A small winch drum sits on a servo in a robot's forearm and moves the wrist by two doubled 0.33 mm lines, one pulling as the other pays out. The servo's shaft has a 25-tooth spline, 5.9 mm across, from 0.3 to 3 mm above its case, and an M3 end screw with a 7 mm washer that bears 4.2 mm above the case; the lines must leave on an 8 mm radius, 2.4 mm above the case, and each must be drawn taut by hand and then held at 125 N, the pull of the servo's 1 N m. We use 80 a year, indoors.

The spline decides the material. Its teeth are only 0.2 mm deep, too fine for a printed bore, and at 1 N m they carry about 350 N. Over 25 teeth, 2.7 mm long, that is 26 MPa, which 6061-T6 takes easily.

The drum is turned from bar, 19 mm across and 3.9 mm thick, and the spline is broached through. The groove is 1.6 mm wide with its floor at 7.85 mm radius, so the thin line runs at 8 mm.

Each line comes up from the groove through a 1.5 mm hole, is pulled tight, and is clamped under its own M2 screw. The screws stand 5.7 mm from the centre, so their 4 mm heads just clear the washer. The clamp alone doesn't hold the 125 N: braided line is slick, with a friction of about 0.07, so a screw that presses with 400 N holds 2 x 0.07 x 400 = 56 N, while some 80 N still reach it after a full turn's friction on drum and hole. So the line's two tails pass on either side of the screw and, once it is tight, are tied close behind it with a surgeon's knot and three more throws, as slick line slips out of fewer. The knot then bears on the screw: even if the clamp slackens, each tail brings it 40 N, and the 280 N line still holds some 140 N when knotted. Tumbling afterwards rounds the outer edges, but its stones don't reach the mouths of the 1.5 mm holes inside the 1.6 mm groove, where the loaded line turns up. Abrasive cord, drawn through each hole along the line's path, rounds those.

The model, in FreeCAD, shows the drum before its edges are rounded:

```python
"""Wrist spool. Aluminium, for a print bears neither the spline nor the line. Each tendon comes up through a hole, is drawn taut, is clamped under a screw of its own, and is knotted behind it."""

import math

import FreeCAD as App
import Part
from FreeCAD import Vector

BOTH = (1, -1)
SERVO_SPLINE = (5.9, 25)
WRIST_SPOOL_R = 8
SPOOL_Z = (0.5, 4.2)
SPOOL_GROOVE = 2.4
WRIST_SPOOL_D, WRIST_SPOOL_ROOT, WRIST_SPOOL_GROOVE, SPLINE_ROOT, SPLINE_FIT = 19, WRIST_SPOOL_R - 0.15, 1.6, 0.3, 0.04


def about(size, middle=0):
    return (middle - size / 2, middle + size / 2)


SPOOL_EYES = [(s * (WRIST_SPOOL_R - 0.4), 0) for s in BOTH]
LINE_CLAMPS = [(0, s * 5.7) for s in BOTH]
LINE_CLAMP_D = 2
LINE_HOLE = 1.5


def serration(d, teeth):
    points = []
    for k in range(2 * teeth):
        radius = d / 2 - 0.2 * (k % 2)
        angle = math.radians(90 + 180 * k / teeth)
        points.append(Vector(radius * math.cos(angle), radius * math.sin(angle), 0))
    return points


def spool_spline():
    d, teeth = SERVO_SPLINE  # mates with the servo's 25T spline
    return serration(d + SPLINE_FIT, teeth)


r, root, low, high = WRIST_SPOOL_D / 2, WRIST_SPOOL_ROOT, SPLINE_ROOT, SPOOL_Z[1]
a, b = about(WRIST_SPOOL_GROOVE, SPOOL_GROOVE)

spool = Part.makeCylinder(r, high - low, Vector(0, 0, low))
groove = Part.makeCylinder(r + 1, b - a, Vector(0, 0, a)).cut(Part.makeCylinder(root, b - a, Vector(0, 0, a)))
spool = spool.cut(groove)

outline = spool_spline()
spline = Part.Face(Part.makePolygon(outline + outline[:1])).extrude(Vector(0, 0, high + 1))
spool = spool.cut(spline)

for x, y in SPOOL_EYES:  # abrasive cord rounds their mouths in the groove
    spool = spool.cut(Part.makeCylinder(LINE_HOLE / 2, high + 1, Vector(x, y, 0)))
for x, y in LINE_CLAMPS:
    spool = spool.cut(Part.makeCylinder(LINE_CLAMP_D / 2, high + 1, Vector(x, y, 0)))

result = spool
Part.show(result)
```
